- Covers a status light on a rear corner of a floor robot. People behind and beside the robot must both see it glow evenly.
- The corner is a vertical cylinder of 185 mm radius in 3 mm aluminium sheet, from 86 to 377 mm above the floor. The light's centre is at 320 mm, near the middle of the corner.
- The LED strip is 120 mm long across the corner, 12 mm high and 2 mm thick. It is stuck to the sheet and fed through an 8 mm hole behind it. It takes 1.5 W.
- The cover may stand up to 6 mm proud, so that it doesn't catch on door frames.
- Indoors, wiped with mild cleaner, and knocked now and then. No screws may show.
- 400 a year.

The cover must follow a 185 mm radius, pass light and hide its fixing. A flat cut sheet would have to be bent and would leave its edges open. Printing gives the curved shell and its rim in one piece without a tool, and unpainted pale PA12 scatters the light.

The lens is 140 x 48 mm with 14 mm corners and stands 4 mm proud. Over the strip the wall is only 1.2 mm thick, to let light through, and it clears the LEDs by 0.8 mm. Round the edge a solid rim, 4 mm wide, lies on the sheet. It is the bonding face and takes the knocks.

At this width the lens wraps about 44 degrees of the corner, so it faces both the side and the rear.

With a common LED strip the glow is not even, and single LEDs show as dots. Light that leaves an LED at 60 degrees gets only 0.8 x tan 60° = 1.4 mm sideways before it meets the wall, and such LEDs sit 8 to 17 mm apart. So the strip's designer is asked for a COB strip of the same size and power, 120 x 12 x 2 mm and 1.5 W, whose LEDs lie at most 2.5 mm apart under one unbroken line of phosphor. Spread by 1.4 mm to each side, 2.8 mm in all, their light overlaps before it meets the wall. The lens is drawn for that strip, and with it glows evenly along the corner, in a band that fades above and below the strip.

The model, in FreeCAD:

```python
"""Light lens. The origin is on the sheet's outer face at the light's centre, 320 mm above the floor; z points out of the corner and y up."""

import FreeCAD as App
import Part
from FreeCAD import Vector

TAIL_R = 185
LIGHT = (140, 48, 4)
Y = Vector(0, 1, 0)


def centred(w, h, r, z0, z1):
    """A block centred on the z axis, with its upright edges rounded."""
    block = Part.makeBox(w, h, z1 - z0, Vector(-w / 2, -h / 2, z0))
    return block.makeFillet(r, [e for e in block.Edges if e.BoundBox.ZLength > 1])


def on_tail(inner, outer, size, r):
    """A pad that follows the rear corner, between two heights above the skin."""
    start = Vector(0, -40, -TAIL_R)
    pad = centred(*size, r, -20, 10)
    pad = pad.common(Part.makeCylinder(TAIL_R + outer, 80, start, Y))
    return pad.cut(Part.makeCylinder(TAIL_R + inner, 80, start, Y))


def make_light_lens():
    """Its wall lies 0.8 mm over the strip, which must be a COB one: separate LEDs would show as dots."""
    wide, high, proud = LIGHT
    lens = on_tail(0, proud, (wide, high), 14)
    return lens.cut(on_tail(-1, proud - 1.2, (wide - 8, high - 8), 10))


result = make_light_lens()
Part.show(result)
```
